Design the tube of a display telescope, six a year. It carries the dummy optics inside and gold film outside, in a dry hall. Measure from its rear edge.

- A mirror cell, 184.6 mm across and 8 mm thick, sits flush in the rear end. The mirror on it is 176 mm across.
- A mirror carrier, 184.2 mm across, enters from the front and must stop with its rear face at 337 mm.
- A 4 mm pin from below, at 4 and at 341 mm, sets the angle of each.
- Two rings with 189.4 mm bores slide over the outside and are bonded on.
- A trim with the same bore caps the front edge, at 421 mm.
- Four boxes each bring two 4 mm pegs, at 47 and 82 mm. Seen from the front with 0° to the right, they sit at 31, 149, 214 and 326°. The pegs reach in to 91.5 mm from the axis and must not show inside.

The fits decide how this tube is made. Cast acrylic tube of 190 × 4 mm is close to size, light and easy to bond, but it can scatter by 1 mm on diameter and 0.5 mm on wall. The outside is therefore turned to 189 mm, which leaves 0.2 mm all round for adhesive under rings and trim.

Both ends are bored to 185 mm, 8 mm deep at the rear and 84 mm deep at the front. Between them the bore stays as cast, nominally 182 mm. This makes two 1.5 mm shoulders that set the optics' positions without measuring. A tube 191 mm across with a 3.5 mm wall has a bore of 184 mm, though: its shoulders would be only 0.5 mm, too little for the mirror carrier, and the boxes' pegs would stand 0.5 mm inside. A wall of 3.5 mm on one side and 4.5 mm on the other also puts the bore 0.5 mm off centre. Once the outside is turned, and before the seats are bored, the wall is therefore measured all round at both ends, and a tube with less than 3 mm anywhere is not used. At 3 mm the shoulders are still 1 mm and the pegs end flush. The wall is 2 mm in the seats and nominally 3.5 mm between them.

Lead-ins of 0.5 mm at both ends help the rings and optics on. The eight peg holes are 4.5 mm, loose enough for printed pegs, which end 0.5 mm short of the nominal bore. The two pin holes are 4.1 mm, since they set an angle. All are drilled in a jig, and the tube is then sprayed matt black.

The part in CadQuery (millimetres):

```python
"""Barrel. Mirror cell and spider stop on the shoulders of its two seats."""

import math
import cadquery as cq

DECK_FRONT = 45
APERTURE = 477
TUBE_D, TUBE_WALL = 190, 4
BARREL_D, SEAT_D, LEAD_IN = 189, 185, 0.5
SPACER_L = 10
BARREL_REAR = DECK_FRONT + SPACER_L
RIM_WALL = 1
BARREL_FRONT = APERTURE - RIM_WALL
BARREL_L = BARREL_FRONT - BARREL_REAR
BARREL_BORE = TUBE_D - 2 * TUBE_WALL
KEY_HOLE = 4.1
KEY_ANGLE = 270
PEG_HOLE = 4.5
BOX_ANGLES = (31, 149, 214, 326)
BOX_REAR = 82
BOX_PEGS = (20, 55)
CELL_T = 8
SPIDER_AT = 392
KEY_STATIONS = (BARREL_REAR + CELL_T / 2, SPIDER_AT + CELL_T / 2)


def polar(radius, angle):
    return radius * math.cos(math.radians(angle)), radius * math.sin(math.radians(angle))


def radial(radius, angle, z):
    """A plane on a cylinder about z, with its normal outward."""
    return cq.Plane(origin=(*polar(radius, angle), z), xDir=(0, 0, 1), normal=(*polar(1, angle), 0))


BOX_POINTS = [(angle, BOX_REAR + z) for angle in BOX_ANGLES for z in BOX_PEGS]

BARREL_SEATS = (CELL_T, BARREL_FRONT - SPIDER_AT)  # depths at the rear and at the aperture
BARREL_HOLES = [(*point, PEG_HOLE) for point in BOX_POINTS] + [(KEY_ANGLE, station, KEY_HOLE) for station in KEY_STATIONS]

barrel = (
    cq.Workplane("XY")
    .circle(BARREL_D / 2)
    .circle(BARREL_BORE / 2)
    .extrude(BARREL_L)
    .faces("<Z")
    .workplane(origin=(0, 0, 0))
    .hole(SEAT_D, BARREL_SEATS[0])
    .faces(">Z")
    .workplane(origin=(0, 0, BARREL_L))
    .hole(SEAT_D, BARREL_SEATS[1])
    .faces("<Z or >Z")
    .edges()
    .chamfer(LEAD_IN)
)
for angle, station, diameter in BARREL_HOLES:
    plane = radial(TUBE_D / 2, angle, station - BARREL_REAR)
    barrel = barrel.cut(cq.Workplane(plane).circle(diameter / 2).extrude(-2 * TUBE_WALL))

result = barrel
```
